- Distributes spray liquid from a pump to two shut-off valves.
- Datum: the middle of the flow axis, which runs along x.
- Connections, all male taper threads:
  - inlet hose tail, R1/2, at x 0 on the −y side
  - two valves, R1/2, on the +y side
  - a drain at one end and a regulator at the other, both R1/2 on pipes along x
  - gauge tube, R1/8, on the −y side
- R1/2 threads enter 12 mm.
- As a valve is screwed in, its coil sweeps a 54 mm radius. The valve beside it has a body of 15 mm radius.
- It mounts against an upright sheet on the −y side.
- 7 L/min, up to 5 bar, with crop-protection mixtures.
- 20 a year.

Seven litres a minute through a 12 mm gallery runs at 1 m/s, so the losses stay small. I drill it from both ends of an acetal bar, which machines cleanly and doesn't corrode.

The valves set the length. Their spacing must exceed 54 + 15 = 69 mm, and 80 mm gives 11 mm of room. With the end ports drilled 21 mm deep, a 160 mm block keeps their drill points about 3 mm short of the valve threads.

- All five large ports are parallel Rp1/2, tapped 16 mm deep, so the taper fittings tighten on the thread.
- The gauge port is opposite a valve, at x −40.
- The block is 40 mm deep and 60 mm high, with the gallery 20 mm above its bottom. That leaves 9.5 mm of wall under each large port.
- The extra height above carries two 6.6 mm bolt holes at x ±52, well clear of the liquid.

The part in build123d (millimetres):

```python
"""Manifold."""

from build123d import *

CLEAR = {3: 3.4, 4: 4.5, 5: 5.5, 6: 6.6, 8: 9, 12: 13.5}
R18 = (9.728, 0.907)
R12 = (20.955, 1.814)
DRILL_POINT = 0.3  # of the diameter
MANIFOLD_L, MANIFOLD_W, MANIFOLD_HIGH, MANIFOLD_BORE = 160, 40, 60, 12
PORT_TAP = 16
PORT_DRILL = 21
PORT_DRILL_D = 19
GAUGE_TAP, GAUGE_DRILL_D = 10, 8.8
VALVE_X = 40  # either valve's coil swings clear of the other as it is screwed in
MANIFOLD_BOLTS = [(-52, 30), (52, 30)]


def half_section(*points):
    """(radius, z) corners of a round piece, to revolve about Z."""
    with BuildSketch(Plane.XZ) as sketch:
        Polygon(*points, align=None)
    return sketch.sketch


def tapped(d, depth, drill_d, drill_depth):
    """The room of a blind tapped hole that goes down from z = 0."""
    with BuildPart() as part:
        revolve(half_section((0, 0), (d / 2, 0), (d / 2, -depth), (drill_d / 2, -depth), (drill_d / 2, -drill_depth), (0, -drill_depth - DRILL_POINT * drill_d)), Axis.Z)
    return part.part


ON_FLOOR = (Align.CENTER, Align.CENTER, Align.MIN)
MANIFOLD_PORTS = [*[((side * MANIFOLD_L / 2, 0, 0), (side, 0, 0)) for side in (-1, 1)], *[((side * VALVE_X, MANIFOLD_W / 2, 0), (0, 1, 0)) for side in (-1, 1)], ((0, -MANIFOLD_W / 2, 0), (0, -1, 0))]
GAUGE_PORT = ((-VALVE_X, -MANIFOLD_W / 2, 0), (0, -1, 0))

with BuildPart() as part:
    with Locations((0, 0, -MANIFOLD_W / 2)):
        Box(MANIFOLD_L, MANIFOLD_W, MANIFOLD_HIGH, align=ON_FLOOR)
    with Locations(Plane.YZ):
        Hole(MANIFOLD_BORE / 2)
    with Locations(*[Plane(mouth, z_dir=out) for mouth, out in MANIFOLD_PORTS]):
        add(tapped(R12[0], PORT_TAP, PORT_DRILL_D, PORT_DRILL), mode=Mode.SUBTRACT)
    with Locations(Plane(GAUGE_PORT[0], z_dir=GAUGE_PORT[1])):
        add(tapped(R18[0], GAUGE_TAP, GAUGE_DRILL_D, MANIFOLD_W / 2), mode=Mode.SUBTRACT)
    with Locations(*[Plane((x, 0, z), z_dir=(0, 1, 0)) for x, z in MANIFOLD_BOLTS]):
        Hole(CLEAR[6] / 2)

result = part.part
```
